One half of a hollow cone that slides on a bar's tip and uncovers or hides a magnet ball. Datum: base centre, x to the tip, parting z = 0, this half at +Z.

- Outside: base 40, room to a 24 circle at x = 43, 16 mm round nose cut off at x = 59.
- Rod 9, on y = −7.5.
- Holder: plate 24.4 × 10, x = 21 to 25, with 15 disc on y = 5; stem 9.6 × 6; ring 16 × 6 and 12.7 ball at x = 52. The rod's servo pulls it back 15.2 and ends its stroke there, 0.5 short of the base wall.
- Spring on y = 5: 15.24 wide end, 17.4 long, between cone and plate.
- Other half: two M2 screws at x = 29, y = ±11, into 3 × 3 inserts here. Beyond |y| = 14.2 the parting steps 3 mm: this half reaches down at +Y for x = 0 to 5.5 and at −Y for 5.5 to 16, the other half opposite.
- Hiding the ball presses the base on the bar's end with 29 N.
- Dry indoor use, 60 a year.

Everything inside slides along x, so I print it in PLA standing on its base. The slideways and the parting then stand upright, and the skin tapers inward and needs no supports. Three flat undersides do need them: the −Y tab at x = 5.65, which hangs out 6 mm, the end of the +Y recess at x = 16.15, which hangs out 3 mm, and the shoulder at x = 25, which juts in about 7 mm. These supports come out through the open parting.

The base wall is 5.3 mm thick. The plate's back arrives at x = 5.8 after 15.2 mm and stays 0.5 mm clear of it. The spring's seat is sunk 1.7 mm into that wall, at x = 3.6, which gives the spring its 17.4 mm and keeps room for its nested coils. The plate stops forward on a shoulder at x = 25.

The rod's bore is 9.4 mm with a lead-in at each end. The plate has 0.3 mm a side. Stem and ring run in a 6.6 mm way that opens into a slot through the nose, and a groove with 0.2 mm round the ball shuts it in.

The stepped tabs interlock with 0.3 mm of clearance a face and keep the halves roughly in place until the screws are in. Insert holes are 4 mm deep for 3 mm inserts.

The part in build123d (millimetres):

```python
"""Cone insert half."""

from build123d import *

SEAT_PLAY = 0.15
SLIDE_PLAY = 0.2
FREE_PLAY = 0.3
LEAD_IN = 0.4
INSERT_D = 3.0
INSERT_HOLE_DEPTH = 4
ROD_D = 9
ROD_OFFSET = 7.5
CONE_LENGTH, CONE_BASE_D = 60, 40
RIM_X, RIM_D, NOSE_D = 43, 24, 16
BASE_EDGE, RIM_R, NECK_R = 0.6, 1.5, 3
SHOULDER_X, HEAD_WAY_X, SLOT_X, LIP_END = 25, 33, 45.5, 59
CONE_SCREW_X = 29
CONE_SCREW_PITCH = 22
TAB_STEP, TAB_END, TAB_Y, TAB_HEIGHT = 5.5, 16, 14.2, 3
RELEASE = 15.2
OVERTRAVEL = 0.5  # the servo ends its stroke so far before the plate meets the base wall
BALL_D = 12.7
BALL_X = CONE_LENGTH - NOSE_D / 2
SPRING_WIDE_D = 15.24
SPRING_FITTED = 17.4
SPRING_Y = 5
PLATE_WIDTH = 24.4
PLATE_HEIGHT = 10
PLATE_THICKNESS = 4
PLATE_BACK = SHOULDER_X - PLATE_THICKNESS
STEM_WIDTH = 9.6
STEM_HEIGHT = 6
STEM_ROOT_R = 1
SPRING_SEAT = PLATE_BACK - SPRING_FITTED
BASE_WALL = PLATE_BACK - RELEASE - OVERTRAVEL
ENDS = [Location(), Rot(0, 0, 180)]
FLIP = Rot(180, 0, 0)
UNDER = (Align.CENTER, Align.CENTER, Align.MAX)
CONE_INSERTS = [Pos(CONE_SCREW_X, 0, 0) * turn * Pos(0, CONE_SCREW_PITCH / 2, 0) * FLIP for turn in ENDS]


def insert_hole(depth=INSERT_HOLE_DEPTH):
    """The hole for a heat-set insert, with a lead-in at its mouth on z = 0."""
    with BuildPart(mode=Mode.PRIVATE) as hole:
        Cylinder(INSERT_D / 2, depth, align=UNDER)
        Cone(INSERT_D / 2, INSERT_D / 2 + FREE_PLAY, FREE_PLAY, align=UNDER)
    return hole.part


def cone_half(side):
    """The half of the cone at +Z (1) or -Z (-1), with two tabs that reach over the parting and two recesses."""
    neck_x = RIM_X + (RIM_D - NOSE_D) / 2
    with BuildPart(mode=Mode.PRIVATE) as half:
        with BuildSketch() as skin:
            with BuildLine():
                Polyline((CONE_LENGTH, 0), (0, 0), (0, CONE_BASE_D / 2 - BASE_EDGE), (BASE_EDGE, CONE_BASE_D / 2),
                         (RIM_X, RIM_D / 2), (neck_x, NOSE_D / 2), (BALL_X, NOSE_D / 2))
                RadiusArc((BALL_X, NOSE_D / 2), (CONE_LENGTH, 0), NOSE_D / 2)
            make_face()
            fillet(skin.vertices().sort_by_distance((RIM_X, RIM_D / 2, 0))[0], RIM_R)
            fillet(skin.vertices().sort_by_distance((neck_x, NOSE_D / 2, 0))[0], NECK_R)
        revolve(axis=Axis.X)
        with BuildPart(mode=Mode.INTERSECT):  # the stepped parting
            with Locations((CONE_LENGTH / 2, 0, side * CONE_BASE_D / 2)):
                Box(2 * CONE_LENGTH, 2 * CONE_BASE_D, CONE_BASE_D)
            for start, end, flank in ((-TAB_STEP, TAB_STEP, side), (TAB_STEP, TAB_END, -side)):
                with BuildSketch(Plane(((start + end) / 2, flank * 2 * TAB_Y, 0), x_dir=(1, 0, 0), z_dir=(0, 1, 0))) as tab:
                    Rectangle(end - start - 2 * SEAT_PLAY, 2 * TAB_HEIGHT - 2 * SEAT_PLAY)
                    chamfer(tab.vertices(), LEAD_IN)
                extrude(amount=TAB_Y - SEAT_PLAY, both=True)
                with Locations(((start + end) / 2, -flank * 2 * TAB_Y, 0)):
                    Box(end - start + 2 * SEAT_PLAY, 2 * TAB_Y + 2 * SEAT_PLAY, 2 * TAB_HEIGHT + 2 * SEAT_PLAY, mode=Mode.SUBTRACT)
        with BuildSketch(Plane((0, -ROD_OFFSET, 0), x_dir=(1, 0, 0), z_dir=(0, side, 0))):  # rod's way through the base wall, with a lead-in at each end
            bore, mouth = ROD_D / 2 + SLIDE_PLAY, ROD_D / 2 + 2 * SLIDE_PLAY
            Polygon((0, 0), (BASE_WALL, 0), (BASE_WALL, mouth), (BASE_WALL - LEAD_IN, bore), (LEAD_IN, bore), (0, mouth), align=None)
        revolve(axis=Axis((0, -ROD_OFFSET, 0), (1, 0, 0)), mode=Mode.SUBTRACT)
        with BuildSketch(Plane.YZ.offset(BASE_WALL)):  # chamber for the plate
            SlotOverall(PLATE_WIDTH + 2 * FREE_PLAY, PLATE_HEIGHT + 2 * FREE_PLAY)
        extrude(amount=SHOULDER_X - BASE_WALL, mode=Mode.SUBTRACT)
        with BuildSketch(Plane.YZ.offset(SPRING_SEAT)):  # bore and seat of the spring
            with Locations((SPRING_Y, 0)):
                Circle(SPRING_WIDE_D / 2 + SLIDE_PLAY)
            Rectangle(ROD_OFFSET, STEM_HEIGHT + 2 * SLIDE_PLAY, align=(Align.MAX, Align.CENTER))
        extrude(amount=SHOULDER_X - SPRING_SEAT, mode=Mode.SUBTRACT)
        with BuildSketch() as way:  # way of stem and ring, which opens into the slot in the nose
            with Locations((HEAD_WAY_X, 0)):
                Circle(NOSE_D / 2 + SLIDE_PLAY)
                Rectangle(CONE_LENGTH, NOSE_D + 2 * SLIDE_PLAY, align=(Align.MIN, Align.CENTER))
            with Locations((SHOULDER_X, 0)):
                Rectangle(HEAD_WAY_X - SHOULDER_X, STEM_WIDTH + 4 * FREE_PLAY, align=(Align.MIN, Align.CENTER))
                Rectangle(PLATE_THICKNESS, NOSE_D, align=(Align.MAX, Align.CENTER))
            fillet(way.vertices().sort_by_distance((SHOULDER_X, 0, 0))[:2], STEM_ROOT_R)
            with Locations((SLOT_X, 0)):
                Rectangle(NOSE_D, RIM_D, align=(Align.MIN, Align.CENTER))
        extrude(amount=STEM_HEIGHT / 2 + FREE_PLAY, both=True, mode=Mode.SUBTRACT)
        with Locations((LIP_END, 0, 0)):  # the nose's lip ends in a land
            Box(NOSE_D, NOSE_D, NOSE_D, align=(Align.MIN, Align.CENTER, Align.CENTER), mode=Mode.SUBTRACT)
        with BuildSketch(Plane.XY.rotated((-side * 90, 0, 0))):  # groove for the ball
            with Locations((BALL_X - (RELEASE + OVERTRAVEL) / 2, 0)):
                SlotCenterToCenter(RELEASE + OVERTRAVEL, BALL_D + 2 * SLIDE_PLAY)
            Rectangle(CONE_LENGTH, NOSE_D, align=Align.MIN, mode=Mode.INTERSECT)
        revolve(axis=Axis.X, mode=Mode.SUBTRACT)
    return half.part


with BuildPart() as half:
    add(cone_half(1))
    with Locations(*CONE_INSERTS):
        add(insert_hole(), mode=Mode.SUBTRACT)

result = half.part
```
